Close the outer side of a camera yoke, where the tilt motor's encoder and wiring lie open. Origin at the camera ball's centre, x outward along the tilt axis, z up; mm.

- Yoke arm: flat face at x 45, with pilot holes for 2.2 mm thread-forming screws, 9 deep, at y,z = (±38,0), (±24,32), (±24,-32).
- Yoke cap: flat underside at z 56, directly above.
- The outside must run on flush from both: a sphere of radius 64 about the origin, which passes at z 16.6 into a cone about the vertical axis, narrowing upward at 15°.
- Inside: the encoder's board, 42 across on the tilt axis, reaches x 51, and its wires x 59.

It carries no load but handling, and faces rain directly. Dealers open it to reach the connector. Make 80 a year, one for each camera.

With no load to carry, this is a thin dome. It is sintered in PA12, dome up, and painted; a mould for 80 a year would not pay.

The outside continues the given sphere and cone. A 2 mm wall follows it inside, which leaves room out to x 62 on the tilt axis, 3 mm beyond the wires. The top is closed by 2 mm under the cap, so rain that runs down the yoke passes over the joint. The top face lies at z 55.6, 0.4 mm below the cap, and the roof inside at z 53.6. A top at z 56, hard against the cap, would leave nothing for paint, sealant or the few tenths by which sintered parts vary, and many covers would jam as they slide in. The sealant fills the gap.

Six screws hold the rim to the arm, close enough together to keep a thin edge shut. Each sits in a 7.5 mm boss, its head sunk in a 4.6 mm hole. Only the two lower heads stand out of the sphere, by about half a millimetre at one edge. The head's seat is only 2.5 mm from the joint, so a short 9.5 mm screw still gets 7 mm into the arm. All six come out from the side, and once the seam's silicone sealant is peeled, the cover lifts straight off the connector.

CAD program (FreeCAD, mm):

```python
"""Yoke cover."""

import math
import FreeCAD as App
import Part
from FreeCAD import Vector

CLEAR = {2: 2.4, 2.5: 2.9, 3: 3.4, 4: 4.5, 6: 6.6}  # ISO 273 medium
PAN_HEAD_ROOM_D = 4.6
WALL = 2
BALL_R = 64
COVER_X = 45
YOKE_CONE = 15
CAP_Z = (56, 74)
TOP_Z = CAP_Z[0] - 0.4  # room under the cap for paint, sealant and sintering
COVER_SCREWS, COVER_SEAT = [(side * y, z) for y, z in ((38, 0), (24, 32), (24, -32)) for side in (1, -1)], 47.5
BOSS_D = 7.5
ALONG_X = App.Rotation(Vector(0, 1, 0), 90)  # lays a piece's Z along +X


def rod(d, z0, z1):
    return Part.makeCylinder(d / 2, abs(z1 - z0), Vector(0, 0, min(z0, z1)))


def slab(x, y, z):
    """A box between two values on each axis; one value is a width about the middle."""
    spans = [v if isinstance(v, tuple) else (-v / 2, v / 2) for v in (x, y, z)]
    return Part.makeBox(*(b - a for a, b in spans), Vector(*(a for a, b in spans)))


def yoke_body(inset):
    """The ball's sphere, which runs out upward into a cone."""
    r = BALL_R - inset
    cone = math.radians(YOKE_CONE)
    middle = (cone - math.pi / 2) / 2
    bottom = Vector(0, 0, -r)
    touch = Vector(0, r * math.cos(cone), r * math.sin(cone))
    top = Vector(0, touch.y - (CAP_Z[1] - touch.z) * math.tan(cone), CAP_Z[1])
    arc = Part.Arc(bottom, Vector(0, r * math.cos(middle), r * math.sin(middle)), touch).toShape()
    lines = Part.makePolygon([touch, top, Vector(0, 0, CAP_Z[1]), bottom])
    profile = Part.Face(Part.Wire([arc] + lines.Edges))
    return profile.revolve(Vector(0, 0, 0), Vector(0, 0, 1), 360)


def sideways(piece, points, x):
    """Copies of a piece at places on a plane beside the ball, their Z toward +X."""
    return [piece.transformed(App.Placement(Vector(x, y, z), ALONG_X).toMatrix()) for y, z in points]


room = yoke_body(WALL)
room = room.cut(slab(2 * BALL_R, 2 * BALL_R, (TOP_Z - WALL, CAP_Z[1])))
room = room.cut(sideways(rod(BOSS_D, -1, BALL_R), COVER_SCREWS, COVER_X))

cover = yoke_body(0)
cover = cover.common(slab((COVER_X, BALL_R + 1), 2 * BALL_R, (-BALL_R, TOP_Z)))
cover = cover.cut(room)
cover = cover.cut(sideways(rod(PAN_HEAD_ROOM_D, 0, 15), COVER_SCREWS, COVER_SEAT))
cover = cover.cut(sideways(rod(CLEAR[2], 0, -3), COVER_SCREWS, COVER_SEAT))

result = cover.removeSplitter()
Part.show(result)
```
